In a robot's wrist, a hollow shaft drives a toothed belt, and a second shaft runs through it to a pulley farther out. The first pulley must also carry the bearing for that inner shaft. Distances are from the hollow shaft's free end.

- Hollow shaft: 45.02 mm seat, with a shoulder 32.5 mm back and a key 14 mm wide, 2 mm proud.
- Belt: AT10, 16 mm wide, centred 21 mm back, driving a 48-tooth pulley at 1:1. Peak torque 76 N m.
- Stock belt flanges: 159 x 138 x 1.5 mm. They must not come off.
- Bearing: 52 mm outside, 15 mm wide, its rear face 8.5 mm in front of the end. It takes the second belt's 590 N peak pull.
- Room: 83 mm radius, from 35 mm behind the end to 33 mm in front.
- Dry, warm; 800 a year.

One turned piece of C45 combines belt rim, hub and bearing nose, so bore and bearing seat can run true to each other.

The ratio sets 48 teeth, 151 mm across. The rim is 18 mm wide for the 16 mm belt. The grooves are milled. Each flange sits on a 138 mm step, whose edge is then rolled over it as a lip 0.8 mm wide and 0.5 mm thick.

The bore is 0.03 mm under the shaft and goes on hot, so shrink fit and key share the torque. The hub's 68 mm diameter leaves 8 mm of steel over the keyway's corners.

The nose reaches 30 mm past the shaft's end, 3 mm short of the room's limit. Its seat is 0.02 mm tight on the bearing, and a groove takes a circlip in front of it.

A recess 12 mm deep between hub and rim saves weight and leaves an 11 mm web.

The part in CadQuery (millimetres):

```python
"""Tube pulley. Its nose holds the bearing that locates the inner shaft, whose end is thus left free for the belts.
z = 0 is the hollow shaft's free end, and z runs back along that shaft; the nose lies at negative z."""

from math import pi, radians, tan
import cadquery as cq

SNUG = 0.01
TIGHT = 0.04
KEY_W = 14
KEYWAY = 2.2
BEARINGS = {"6205": (25, 52, 15)}
CLIPS = {"Bore circlip 52": (55, 2.15)}  # diameter of the groove; the groove's width; DIN 472
BELT_PITCH = 10
BELT_TOOTH = 2.5
BELT_CORD = 0.9
PULLEY_Z, PULLEY_L, PULLEY_MID, PULLEY_W, PULLEY_FLANGE = 48, 32.5, 21, 18, (138, 159, 1.5)
PITCH_R = round(PULLEY_Z * BELT_PITCH / (2 * pi), 1)
PULLEY_R = PITCH_R - BELT_CORD
BELTS = {"A5": (714, -202.5), "A6": (779.5, -168)}  # this pulley's belt and the inner shaft's: the middle of each, along the shafts at its input pulley and across them at its output pulley; 1,480 and 1,280 long at the cords

SEAT_R = 22.51
TUBE_END, INNER_END = BELTS["A5"][0] + PULLEY_MID, BELTS["A6"][0] + PULLEY_L - PULLEY_MID
NOSE_BEARING_X = INNER_END - PULLEY_L - BEARINGS["6205"][2]
PULLEY_TEETH_FROM, PULLEY_BORE = PULLEY_MID - PULLEY_W / 2, 2 * SEAT_R - 3 * SNUG
GROOVE_FLOOR, GROOVE_FLANK, GROOVE_CORNER = 5.5, 25, 1.6  # AT10; an end mill rounds the corners more than a hob would
KEYED_HUB_R = 34
RECESS_D = 128
RECESS_DEPTH = 12
LIP_W, LIP_T = 0.8, 0.5  # the edge of each flange's seat is rolled over it

NOSE_SEAT_R, NOSE_FLOOR, NOSE_END = BEARINGS["6205"][1] / 2 - SNUG, TUBE_END - NOSE_BEARING_X, -30


def pulley_blank():
    """The pulley's turned body, with its rolled lips and the recess that lightens it."""
    bore_r, step_r = PULLEY_BORE / 2, (PULLEY_FLANGE[0] + 2 * TIGHT) / 2
    teeth_to, web = PULLEY_TEETH_FROM + PULLEY_W, 2 * PULLEY_MID - PULLEY_L
    clip_d, clip_slot = CLIPS["Bore circlip 52"]
    clip_face = NOSE_FLOOR - BEARINGS["6205"][2]
    lip_in, lip_out = PULLEY_FLANGE[0] / 2 - LIP_W, PULLEY_FLANGE[0] / 2 + LIP_W
    low_face, high_face = PULLEY_TEETH_FROM - PULLEY_FLANGE[2], teeth_to + PULLEY_FLANGE[2]
    recess_floor = PULLEY_L - RECESS_DEPTH
    profile = [
        # bearing seat and its circlip groove
        (bore_r, NOSE_FLOOR),
        (NOSE_SEAT_R, NOSE_FLOOR),
        (NOSE_SEAT_R, clip_face),
        (clip_d / 2, clip_face),
        (clip_d / 2, clip_face - clip_slot),
        (NOSE_SEAT_R, clip_face - clip_slot),
        (NOSE_SEAT_R, NOSE_END + 0.8),
        (NOSE_SEAT_R + 0.8, NOSE_END),
        # hub and web
        (KEYED_HUB_R - 1, NOSE_END),
        (KEYED_HUB_R, NOSE_END + 1),
        (KEYED_HUB_R, web),
        # rim, with a flange seat and a lip on each side
        (lip_in, web),
        (lip_in, low_face - LIP_T),
        (lip_out, low_face - LIP_T),
        (lip_out, low_face),
        (step_r, low_face),
        (step_r, PULLEY_TEETH_FROM),
        (PULLEY_R, PULLEY_TEETH_FROM),
        (PULLEY_R, teeth_to),
        (step_r, teeth_to),
        (step_r, high_face),
        (lip_out, high_face),
        (lip_out, high_face + LIP_T),
        (lip_in, high_face + LIP_T),
        (lip_in, PULLEY_L),
        # recess
        (RECESS_D / 2, PULLEY_L),
        (RECESS_D / 2, recess_floor),
        (KEYED_HUB_R, recess_floor),
        (KEYED_HUB_R, PULLEY_L),
        (bore_r + 0.5, PULLEY_L),
        (bore_r, PULLEY_L - 0.5),
    ]
    return cq.Workplane("XZ").polyline(profile).close().revolve(360, (0, 0), (0, 1))


def pulley_grooves(height=5):
    """The room between the teeth, all round the pulley."""
    floor, half = PULLEY_R - BELT_TOOTH, GROOVE_FLOOR / 2
    top = half + height * tan(radians(GROOVE_FLANK))
    one_groove = (
        cq.Workplane("XY", origin=(0, 0, PULLEY_TEETH_FROM))
        .polyline([(floor + height, top), (floor, half), (floor, -half), (floor + height, -top)])
        .close()
        .extrude(PULLEY_W)
        .edges("|Z")
        .edges("<X")
        .fillet(GROOVE_CORNER)
        .val()
    )
    return (
        cq.Workplane("XY")
        .polarArray(0, 180 / PULLEY_Z, 360, PULLEY_Z)
        .eachpoint(lambda loc: one_groove.moved(loc))
    )


# DIN 6885 keyway in the hub, toward x
keyway = cq.Workplane("XY", origin=(0, 0, NOSE_FLOOR)).box(
    PULLEY_BORE / 2 + KEYWAY, KEY_W, PULLEY_L - NOSE_FLOOR, centered=(False, True, False)
)

result = pulley_blank().cut(pulley_grooves()).cut(keyway)
```
